The spine is the upright plate in the middle of each end of a tracked rescue robot. Measured from the axle (x away from the hull, y up, mm), it holds two coaxial 15 x 28 x 7 bearings that start 3 either side of its mid-plane, each capped with two M3 screws at y ±18.5. It also holds a 42 mm gearmotor at (-85, 21), flange 4 off the mid-plane, with a 28 pilot and four M4 on a 35 circle, and a gear case on four M3. A cross beam meets it at x -123 (M5 at y ±27, 4 mm dowels at 1 and 17) and decks at y ±54 (M4 at x -95 and -66). Two M5 jack screws in the edge at x -123, at y ±49, push off the hull to tension the belts. Sensor heads fasten at its outer end, and at the robot's rear a mast on top. The belts leave a 30 mm gap. Each bearing brings 240 N radially, and a side blow 580 N along the axle. Ten a year, in grit and splashes.

The part has to be a stiff frame, thin enough for a 30 mm gap, with two bearing seats on one axis. I mill it from 6061 plate, 16 mm thick.

A side blow governs: 580 N × 123 mm = 71 N m at the cross beam. Two rims of 9 × 16 mm give 2 × 9 × 16² / 6 = 768 mm³, so 93 MPa against a yield near 275.

Between the rims, a pocket leaves a 4 mm web on one side, with a window below the motor. The motor's flange lies on that web, and its body leaves through the open side. The bearing boss stays at full thickness. Each seat is 5 mm deep against a common 6 mm lip, so a bearing stands 2 mm proud for its cap to hold.

The upper outer corner is cut away for the heat sensor's mount, and the lower one is chamfered. Cable ways are drilled through the rims into the pocket, so that leads reach the hull inside the plate.

The model, in build123d:

```python
"""Spine."""

import math
from build123d import *

SHAFT_BEARING = (15, 28, 7)
CLEAR, PITCH = {3: 3.4, 4: 4.5, 5: 5.5}, {3: 0.5, 4: 0.7, 5: 0.8, 10: 1.5}  # ISO 273 and ISO 261
LEAD = 0.5
SLIP = 0.01
FRAME_DOWEL = (4, 10, 5)
MODULE = 1.5
GEAR_TEETH = 72
PINION_TEETH = 45
CENTRES, MOTOR_ANGLE = MODULE * (GEAR_TEETH + PINION_TEETH) / 2, 194
MOTOR_XY = (CENTRES * math.cos(math.radians(MOTOR_ANGLE)), CENTRES * math.sin(math.radians(MOTOR_ANGLE)))
MOTOR_PILOT = 28
MOTOR_PCD = 35
SPINE_T, SPINE_WEB = 16, 4
INNER_BEARING_AT = 3  # from the mid-plane to each bearing, which a cap holds in the spine
CAP_SCREW_R = 18.5
TRACK_MOTOR_AT = SPINE_T / 2 - SPINE_WEB
TRACK_CASE_SCREWS = [(-33, 49.5), (-40.5, -49.5), (-118.5, -42), (-107, 12.5)]
HULL_H = 108
POCKET_R = 6.5
SPINE_DOWEL_Y = (1, 17)
BEAM_X = -127
BEAM_T = 8
SPINE_SCREW_Y = 27
SPINE_END, SPINE_RIM, SPINE_NOTCH, SPINE_BOSS, SPINE_LIP_D = 36, 9, (14, 23), (-4, 22), 24  # the bearing boss: centre, radius
SPINE_DECK_X, SPINE_POST_X, SPINE_POST_TAP = (-95, -66), (-35, 7), 10.5
SPINE_JACK_Y = 49
SPINE_JACK_TAP = 19
SPINE_WAY_X = -17
WAY_Y = -12
WAY_D = 10
WAY_SHIFT = 1.2
NOSE_WAY_D = 7
STOP_WAY = (-46, 5)  # place and size of the hole for the stop button's lead
SPINE_WINDOW = (-100, -28, -42, -6)  # from, to, bottom, top
NOSE_SCREWS = [(31.5, -22), (31.5, 9)]
MOUNT_TOP = 41
MOUNT_SCREW_X = (24, 32)
HIGH = (Align.CENTER, Align.CENTER, Align.MAX)


def polar(radius, angle, centre=(0, 0)):
    return centre[0] + radius * math.cos(math.radians(angle)), centre[1] + radius * math.sin(math.radians(angle))


def ring_of(radius, count, start=0):
    return [polar(radius, start + 360 * k / count) for k in range(count)]


def span(x0, x1, y0, y1, radius=0):
    """A rectangle between four lines."""
    with BuildSketch() as shape:
        with Locations(((x0 + x1) / 2, (y0 + y1) / 2)):
            RectangleRounded(abs(x1 - x0), abs(y1 - y0), radius) if radius else Rectangle(abs(x1 - x0), abs(y1 - y0))
    return shape.sketch


def holes(plane, points, d, depth, lead=0):
    """Holes that go into a plane from above, as one cutter."""
    with BuildPart() as cutter:
        with Locations(plane), Locations(*points):
            Cylinder(d / 2, depth, align=HIGH)
            if lead:
                Cone(d / 2, d / 2 + lead, lead, align=HIGH)
    return cutter.part


def tapped(plane, points, d, depth):
    """Blind tapped holes: the thread at its major diameter, and the core drill three pitches deeper."""
    return holes(plane, points, d, depth) + holes(plane, points, d - PITCH[d], depth + 3 * PITCH[d])


def top(z):
    return Plane.XY.offset(z)


def under(z):
    """The plane at z, seen from below; x stays and y turns round."""
    return Plane((0, 0, z), x_dir=(1, 0, 0), z_dir=(0, 0, -1))


def edge_face(x=None, y=None):
    """The edge of a plate at x or y, seen from outside: its first axis is the plate's y or x, and its origin lies at the plate's z = 0."""
    if x is not None:
        return Plane((x, 0, 0), x_dir=(0, 1, 0), z_dir=(math.copysign(1, x), 0, 0))
    return Plane((0, y, 0), x_dir=(1, 0, 0), z_dir=(0, math.copysign(1, y), 0))


CAP_SCREWS = ring_of(CAP_SCREW_R, 2, 90)
MOTOR_SCREWS = [polar(MOTOR_PCD / 2, 45 + 90 * k, MOTOR_XY) for k in range(4)]
SPINE_ROOT = BEAM_X + BEAM_T / 2
SPINE_MOTOR = (MOTOR_XY[0], -MOTOR_XY[1])
SPINE_MOTOR_SCREWS = [(x, -y) for x, y in MOTOR_SCREWS]
SPINE_CASE_SCREWS = [(x, -y) for x, y in TRACK_CASE_SCREWS]
HEAT_WAY, MOUNT_SCREW_TAP = (MOUNT_TOP - 4, 5), 6.5  # height and size of the hole for the heat sensor's lead
SPINE_WAYS = [(edge_face(y=HULL_H / 2), (SPINE_WAY_X, -WAY_SHIFT), WAY_D), (edge_face(x=SPINE_ROOT), (WAY_Y, -WAY_SHIFT), WAY_D), (edge_face(x=SPINE_END), (0, 0), NOSE_WAY_D),
              (edge_face(x=SPINE_NOTCH[0]), (HEAT_WAY[0], 0), HEAT_WAY[1]), (edge_face(y=HULL_H / 2), (STOP_WAY[0], 0), STOP_WAY[1])]  # to the mast, the hull, the nose camera, the heat sensor and the stop button


def spine_outline():
    with BuildSketch() as shape:
        add(span(SPINE_ROOT, SPINE_END, -HULL_H / 2, HULL_H / 2))
        add(span(SPINE_NOTCH[0], SPINE_END, SPINE_NOTCH[1], HULL_H), mode=Mode.SUBTRACT)
        chamfer(shape.vertices().sort_by_distance((SPINE_END, -HULL_H / 2))[0], SPINE_END - SPINE_NOTCH[0])
        fillet(shape.vertices().sort_by_distance(SPINE_NOTCH)[0], POCKET_R)
    return shape.sketch


def spine_pocket():
    """The room for the motor and the cables, round the bearing boss."""
    left, right, high, corner = SPINE_ROOT + SPINE_RIM, SPINE_END - SPINE_RIM, HULL_H / 2 - SPINE_RIM, SPINE_NOTCH[0] - SPINE_RIM
    with BuildSketch() as shape:
        Polygon((left, -high), (corner + 5, -high), (right, -high + right - corner - 5), (right, SPINE_RIM), (corner, SPINE_RIM), (corner, high), (left, high), align=None)
        with Locations((SPINE_BOSS[0], 0)):
            Circle(SPINE_BOSS[1], mode=Mode.SUBTRACT)
        fillet(shape.vertices().filter_by(lambda v: abs(v.Y) > 0.01), 4.2)
    return shape.sketch


half, level = SPINE_T / 2, lambda *values: [(v, 0) for v in values]
with BuildPart() as part:
    extrude(spine_outline(), half, both=True)
    extrude(top(-TRACK_MOTOR_AT) * spine_pocket(), SPINE_T, mode=Mode.SUBTRACT)
    extrude(span(*SPINE_WINDOW, POCKET_R), -half, mode=Mode.SUBTRACT)
    for face in (top(half), under(-half)):
        add(holes(face, [(0, 0)], SHAFT_BEARING[1] + SLIP, half - INNER_BEARING_AT, LEAD), mode=Mode.SUBTRACT)
    for points, d in (([(0, 0)], SPINE_LIP_D), ([SPINE_MOTOR], MOTOR_PILOT), (SPINE_MOTOR_SCREWS, CLEAR[4]), (NOSE_SCREWS + SPINE_CASE_SCREWS + CAP_SCREWS, 3)):
        add(holes(top(half), points, d, SPINE_T), mode=Mode.SUBTRACT)
    for side in (-1, 1):
        add(holes(edge_face(y=side * HULL_H / 2), level(*SPINE_DECK_X), 4, SPINE_RIM), mode=Mode.SUBTRACT)
    add(tapped(edge_face(y=HULL_H / 2), level(*SPINE_POST_X), 4, SPINE_POST_TAP), mode=Mode.SUBTRACT)
    add(holes(edge_face(x=SPINE_ROOT), level(-SPINE_SCREW_Y, SPINE_SCREW_Y), 5, SPINE_RIM), mode=Mode.SUBTRACT)
    add(holes(edge_face(x=SPINE_ROOT), level(*SPINE_DOWEL_Y), FRAME_DOWEL[0], FRAME_DOWEL[2] + 1), mode=Mode.SUBTRACT)
    add(tapped(edge_face(x=SPINE_ROOT), level(-SPINE_JACK_Y, SPINE_JACK_Y), 5, SPINE_JACK_TAP), mode=Mode.SUBTRACT)
    add(tapped(edge_face(y=SPINE_NOTCH[1]), level(*MOUNT_SCREW_X), 3, MOUNT_SCREW_TAP), mode=Mode.SUBTRACT)
    for face, place, d in SPINE_WAYS:
        add(holes(face, [place], d, SPINE_RIM), mode=Mode.SUBTRACT)

result = part.part
```
